- Joins a robot's forearm to its tilting hand and houses the gears between them; 150 a year.
- Datum: wrist centre, x toward the forearm, y along the tilt axis.
- Forearm drive at x = 295: sixteen M8 threads on a 156 circle.
- A bearing cartridge enters the neck there: 96 diameter to x = 263.5, 70 beyond, four M5 screws on 109. Its 124 flange stands out of the neck and centres it in the forearm drive.
- Tilt reducer at y = 95: body 176 reaching 35 inward, flange 210, sixteen M8 screws on 194.
- A 6 mm pin, 8 proud, clocks each drive: the forearm drive's on the 156 circle toward +y, the tilt reducer's on the 194 circle toward +x.
- A mastering gauge needs a 6 mm hole, 8 deep, in either rim: at x = 287.5 on the −z side, and at y = 72 on the +x side.
- At y = −88 to −64 the hand's 80 × 100 × 10 bearing and an 85 mm lip seal run on this part.
- Inside that end: a 56 mm cartridge, four M5 screws on 69.
- Gears 82 across turn about both axes.
- Away from the neck, the hand sweeps 67 from the tilt axis for y = −64 to 6, and 112 from y = 50 up.
- Load: 1,100 N m at the tilt axis, from 2,060 N.
- Grease inside, dust outside.

Two hollow barrels cross at right angles with gears inside. That is a shape for a core, so I sand-cast it. Ductile iron is stiff and lets the seal and bearing seats be turned straight onto the casting.

The cross barrel has a radius of 55, which leaves the hand 12 mm, and widens to 105 round the reducer. The neck grows from 53 to 65 in radius over a wall of about 11. Bending there is some 15 MPa, so stiffness and castability set the wall, not strength.

The trunnion steps from 80 for the bearing to 85 for the seal, each with a lead-in so that ring and lip slide on unharmed.

Sixteen screws go through a 15 mm flange from the neck side. Their seat is machined in to a diameter of 132, where it runs out in the neck's fillet. Two threaded ports fill and vent the grease room.

The part in CadQuery (millimetres):

```python
"""Wrist body."""

import math
import cadquery as cq

PITCH = {5: 0.8, 8: 1.25}
TAP_DRILL = {5: 4.2, 8: 6.8}
CLEARANCE = {8: 9}
STOCK = 3  # on the machined faces of castings
BREAK = 0.5  # on turned edges, and on the milled ones that a hand meets
LEAD_IN, LEAD_ANGLE = 0.8, 30  # at the mouth of a milled fit
LEAD_DEPTH = LEAD_IN / math.tan(math.radians(LEAD_ANGLE))
PORT_SIZE = 10
WAYS = {"+X": (1, 0, 0), "+Y": (0, 1, 0), "-Y": (0, -1, 0), "-Z": (0, 0, -1)}


def facing(way, x=0, y=0, z=0):
    """The plane of a face that looks that way."""
    return cq.Plane((x, y, z), (0, 1, 0) if "X" in way else (1, 0, 0), WAYS[way])


J5_AXIS, NECK_AXIS = facing("+Y"), facing("+X")  # on the wrist


def polar(r, angle):
    return (r * math.cos(math.radians(angle)), r * math.sin(math.radians(angle)))


def ring(d, count):
    """Points on a pitch circle, straddling the axes."""
    return [polar(d / 2, 180 / count + 360 * k / count) for k in range(count)]


# hollow cycloidal reducer size 125, 71:1, rated 1225 N m, main bearings 3400 N m
J4_BOLT_CIRCLE, J4_BOLT_COUNT, J4_BOLT = 156, 16, 8
# cycloidal reducer size 125, 85:1, rated 1225 N m, main bearings 3400 N m
J5_OD, J5_BODY, J5_CIRCLE, J5_COUNT, J5_SCREW = 210, 176, 194, 16, 8
CLOCKING_PIN, CLOCKING_DEPTH = 6, 9  # each case and each carrier is located by its pilot and clocked by a diamond pin

TRUNNION_BEARING, TRUNNION_SEAL = (80, 100, 10), (85, 100, 9)
NECK_R, NECK_FLANGE, NECK_END, NECK_FLANGE_D = (53, 65), 280, 295, 180
CROSS_R, J5_CONE, J5_Y, NECK_BLEND = 55, (25, 58), 95, 8
TRUNNION_Y, TRUNNION_END, TRUNNION_D = -64, -88, 91
CARTRIDGE_D = 56
CARTRIDGE_SCREWS = ring(69, 4)
COLLAR_D = 96
COLLAR_X = 262
COLLAR_CIRCLE = 109
COLLAR_SCREWS = ring(COLLAR_CIRCLE, 4)
J5_FACE, TRUNNION_FACE, NECK_FACE = facing("+Y", y=J5_Y), facing("-Y", y=TRUNNION_END), facing("+X", NECK_END)
TRUNNION_STEPS = [(TRUNNION_BEARING[0], TRUNNION_BEARING[2]), (TRUNNION_SEAL[0], TRUNNION_Y - TRUNNION_END)]  # diameter, depth from the end
TRUNNION_EDGES = [(TRUNNION_BEARING[0], 0), (TRUNNION_SEAL[0], TRUNNION_BEARING[2])]  # which lead the bearing and the lip on
NECK_SPOT = 132  # the flange's screw seat is cut in to this diameter, where it runs out in the neck's fillet
WRIST_RIMS = {  # centre, diameter
    "J5 face": ((0, J5_Y, 0), J5_OD),
    "trunnion": ((0, TRUNNION_Y, 0), 2 * CROSS_R),
    "neck face": ((NECK_END, 0, 0), NECK_FLANGE_D),
    "screw seat": ((NECK_FLANGE, 0, 0), NECK_FLANGE_D),
}


def box_outline(x0, x1, y0, y1):
    return [(x0, y0), (x1, y0), (x1, y1), (x0, y1)]


def spun(points, plane=cq.Plane.XY()):
    """An outline of (r, z) revolved about the plane's normal; a third number rounds that corner."""
    section = cq.Sketch().polygon([p[:2] for p in [*points, points[0]]])
    for x, y, *radius in points:
        if radius:
            section = section.vertices(cq.NearestToPointSelector((x, y, 0))).fillet(radius[0]).reset()
    return (
        cq.Workplane(cq.Plane(plane.origin, plane.xDir, -plane.yDir))
        .placeSketch(section)
        .revolve(360, (0, 0, 0), (0, 1, 0))
    )


def lead_slope(height):
    """How far a lead-in stands back from its wall, at that height over its mouth."""
    return LEAD_IN * (1 + height / LEAD_DEPTH)


def faced(plane, d):
    """The stock on a machined round face."""
    return spun(box_outline(0, d / 2, 0, STOCK + 1), plane)


def fitted(mouth, d, depth):
    """A bore that something fits in, with a lead-in."""
    r = d / 2
    return spun([(0, -depth), (r, -depth), (r, -LEAD_DEPTH), (r + lead_slope(1), 1), (0, 1)], mouth)


def drilled(plane, points, section):
    """Half a hole in (r, z), from just above its face, spun and set at each point."""
    bit = spun(section).val()
    return cq.Workplane(plane).pushPoints(points).eachpoint(lambda loc: bit.moved(loc), True)


def tapped(plane, points, size, depth):
    """Blind, and ends in the drill's point."""
    r, core, end = size / 2, TAP_DRILL[size] / 2, depth + math.ceil(2 * PITCH[size])
    return drilled(plane, points, [(0, -end - 0.6 * core), (core, -end), (core, -depth), (r, -depth), (r, 0.5), (0, 0.5)])


def through(plane, points, d, depth):
    return drilled(plane, points, box_outline(0, d / 2, -depth - 1, 0.5))


def reamed(plane, points, d, depth):
    return drilled(plane, points, [(0, -depth - 0.3 * d), (d / 2, -depth), (d / 2, 0.5), (0, 0.5)])


def gauge_hole(plane):
    """For mastering. Each joint has one on either link; when the two stand in line, a two-pin gauge bridges them"""
    return reamed(plane, [(0, 0)], 6, 8)


def wrist_skin():
    r = J5_OD / 2
    cross = spun([
        (0, TRUNNION_END - STOCK), (TRUNNION_D / 2, TRUNNION_END - STOCK), (TRUNNION_D / 2, TRUNNION_Y - STOCK),
        (CROSS_R, TRUNNION_Y - 1), (CROSS_R, J5_CONE[0], 10), (r, J5_CONE[1], 6), (r, J5_Y + STOCK), (0, J5_Y + STOCK),
    ], J5_AXIS)
    r = NECK_FLANGE_D / 2
    neck = spun([
        (0, 5), (NECK_R[0], 5), (NECK_R[1], NECK_FLANGE - STOCK, 3), (r, NECK_FLANGE - 1.5),
        (r, NECK_END + STOCK), (0, NECK_END + STOCK),
    ], NECK_AXIS)
    # the seam between the two is the only edge that is neither straight nor round
    return cross.union(neck).edges("not (%LINE or %CIRCLE)").fillet(NECK_BLEND)


def wrist_room():
    cross = spun([
        (0, TRUNNION_END - STOCK), (25, TRUNNION_END - STOCK), (25, -50), (42, -50, 6), (42, 14),
        (50, 36, 8), (85, 60, 4), (85, J5_Y + STOCK), (0, J5_Y + STOCK),
    ], J5_AXIS)
    neck = spun([
        (0, 16), (44, 16, 8), (44, 70), (52, COLLAR_X - 30), (45, COLLAR_X - 12),
        (45, NECK_END + STOCK), (0, NECK_END + STOCK),
    ], NECK_AXIS)
    return cross.union(neck)


def make_wrist_body():
    body = (
        wrist_skin()
        .cut(wrist_room())
        .cut(faced(J5_FACE, J5_OD + 4))
        .cut(fitted(J5_FACE, J5_BODY, 36))
        .cut(faced(TRUNNION_FACE, 96))
        .cut(fitted(TRUNNION_FACE, CARTRIDGE_D, 40))
        .cut(faced(NECK_FACE, NECK_FLANGE_D + 4))
        .cut(fitted(NECK_FACE, COLLAR_D, NECK_END - COLLAR_X))
    )
    for d, depth in TRUNNION_STEPS:
        body = body.cut(spun(box_outline(d / 2, CROSS_R + 3, -depth, 1), TRUNNION_FACE))
    for d, depth in TRUNNION_EDGES:
        body = body.cut(spun([
            (d / 2 - LEAD_IN, -depth),
            (d / 2 + lead_slope(-LEAD_DEPTH + 1), -depth - LEAD_DEPTH - 1),
            (d / 2 + 1, -depth),
        ], TRUNNION_FACE))
    body = body.cut(spun(box_outline(NECK_SPOT / 2, NECK_FLANGE_D, NECK_FLANGE - 6, NECK_FLANGE), NECK_AXIS))

    circles = body.edges("%CIRCLE").vals()
    rims = [
        edge
        for centre, d in WRIST_RIMS.values()
        for edge in circles
        if abs(2 * edge.radius() - d) < 0.01 and (edge.arcCenter() - cq.Vector(*centre)).Length < 0.001
    ]
    body = body.newObject(rims).chamfer(BREAK)

    holes = {
        "J5 case": tapped(J5_FACE, ring(J5_CIRCLE, J5_COUNT), J5_SCREW, 18),
        "cartridge": tapped(TRUNNION_FACE, CARTRIDGE_SCREWS, 5, 12),
        "neck": through(NECK_FACE, ring(J4_BOLT_CIRCLE, J4_BOLT_COUNT), CLEARANCE[J4_BOLT], NECK_END - NECK_FLANGE),
        "collar": tapped(NECK_FACE, COLLAR_SCREWS, 5, 13),
        "port": through(facing("-Z", z=-CROSS_R), [(0, 0)], PORT_SIZE, 14),
        "vent": through(facing("-Z", 215, 0, -62), [(0, 0)], PORT_SIZE, 13),
        "J4 pin": reamed(NECK_FACE, [(J4_BOLT_CIRCLE / 2, 0)], CLOCKING_PIN, CLOCKING_DEPTH),
        "J5 pin": reamed(J5_FACE, [(J5_CIRCLE / 2, 0)], CLOCKING_PIN, CLOCKING_DEPTH),
        "J4 gauge": gauge_hole(facing("-Z", (NECK_FLANGE + NECK_END) / 2, 0, -NECK_FLANGE_D / 2)),
        "J5 gauge": gauge_hole(facing("+X", J5_OD / 2, 72, 0)),
    }
    for hole in holes.values():
        body = body.cut(hole)
    return body


result = make_wrist_body()
```
